A finger on the back of a toy quadcopter must reach a switch that lies inside, through a part that sits flush and can't drop out either way. Measured from the body's middle, with z up from the ground, the opening is 8.4 mm wide at y = 9.2 and narrows forward to a rounded point at y = 4.5; its collar ends below at z = 36.2, and the back forms a shallow ridge at z = 38.3 on the middle line. The switch's 3.5 mm plunger stands at y = 7 with its top at z = 32.8 and clicks after 0.25 mm at 1.6 N; we build 200,000 a year, assembled with the back lying face down.

The switch already has a spring, so this can be a loose block of moulded ABS that rests on it. Its plan follows the opening with 0.15 mm of play all round, and its top follows the ridge, so it lies flush.

A stem of 1.8 mm reaches down to the plunger at y = 7. It tapers by 1° a side toward its tip, to leave the mould. Two tabs, one at the pointed end and one at the wide end, reach at least 0.7 mm past the opening under the collar. They stop the button from falling out, and 0.3 mm below the collar they leave it free, so the switch alone sets its height. In assembly it drops into the upturned back and stays there until the switch closes it in.

The part in build123d (millimetres):

```python
"""Power button. Its stem stands on the switch and holds it flush with the back; two tabs keep it in."""

from math import radians, tan
from build123d import *

SUB = Mode.SUBTRACT
BOSS_DRAFT = 1
WALL = 1
HALF_WIDTH = 16
SPINE_HALF = 12.2
BACK_Z = 37.4
RIDGE = 0.9
BUTTON_PLAN, BUTTON_PLAY = [(4.2, 9.2, 0.3), (2.2, 5.2, 2), (0, 4.3, 2)], 0.15
BUTTON_SEAT_Z, BUTTON_FLOAT, PLUNGER_Y, PLUNGER_D = 36.2, 0.3, 7, 1.8
BOARD_T = 0.8
FLIGHT_Z = 25
SWITCH_H = 7
FLIGHT_TOP = FLIGHT_Z + BOARD_T


def slope(angle):
    return tan(radians(angle))


def both_sides(half):
    """A whole outline from its half at +x."""
    return [*half, *((-p[0], *p[1:]) for p in reversed(half) if p[0])]


def outline(points):
    """A face through corners (x, y) or (x, y, radius)."""
    with BuildSketch() as sketch:
        with BuildLine():
            Polyline(*(p[:2] for p in points), close=True)
        make_face()
        for p in points:
            if len(p) > 2 and p[2] > 0:
                fillet(sketch.vertices().sort_by_distance((p[0], p[1], 0))[0], p[2])
    return sketch.face()


def grown(face, amount):
    with BuildSketch() as sketch:
        add(face)
        if amount:
            offset(amount=amount, kind=Kind.INTERSECTION)
    return sketch.face()


def pad(face, z0, z1, draft=0, mode=Mode.ADD):
    """Extrudes a plan from z0 to z1; it narrows by the draft on its way."""
    face = outline(face) if isinstance(face, list) else face
    if draft < 0:
        return pad(grown(face, abs(z1 - z0) * slope(-draft)), z1, z0, -draft, mode)
    prism = extrude(face, amount=abs(z1 - z0), taper=draft, mode=Mode.PRIVATE)
    add(Pos(0, 0, z0) * (prism if prism.center().Z * (z1 - z0) > 0 else prism.mirror(Plane.XY)), mode=mode)


def block(x0, x1, y0, y1, z0, z1, draft=0, mode=Mode.ADD):
    pad([(x0, y0), (x1, y0), (x1, y1), (x0, y1)], z0, z1, draft, mode)


def boss(spots, d, z0, z1, draft=0, mode=Mode.ADD):
    """Round bosses or holes of diameter d at z0, which narrow by the draft toward z1."""
    h, other = abs(z1 - z0), d / 2 - abs(z1 - z0) * slope(draft)
    with Locations(*((x, y, (z0 + z1) / 2) for x, y in spots)):
        if draft:
            Cone(*((d / 2, other) if z1 > z0 else (other, d / 2)), h, mode=mode)
        else:
            Cylinder(d / 2, h, mode=mode)


def back_z(x):
    return BACK_Z + RIDGE * (1 - abs(x) / SPINE_HALF)


def roof(drop, y0, y1, fall=0):
    """All that lies above the ridged back, lowered by drop at y0 and falling rearward from there."""
    section = outline(both_sides([(0, back_z(0) - drop), (HALF_WIDTH, back_z(HALF_WIDTH) - drop), (HALF_WIDTH, 50)]))
    return Solid.extrude(Plane.XZ.offset(-y0) * section, (0, y1 - y0, -(y1 - y0) * slope(fall)))


def button_plan(grow=0):
    return grown(outline(both_sides(BUTTON_PLAN[::-1])), grow)


tabs = BUTTON_SEAT_Z - BUTTON_FLOAT
under = tabs - WALL
with BuildPart() as button:
    pad(button_plan(-BUTTON_PLAY), under, BACK_Z + 2)
    add(roof(0, 0, 20), mode=SUB)
    block(-3, 3, PLUNGER_Y + 1, BUTTON_PLAN[0][1] + 0.9, under, tabs)
    block(-0.9, 0.9, BUTTON_PLAN[-1][1] - 0.7, PLUNGER_Y, under, tabs)
    boss([(0, PLUNGER_Y)], PLUNGER_D, under, FLIGHT_TOP + SWITCH_H, BOSS_DRAFT)

result = button.part
```
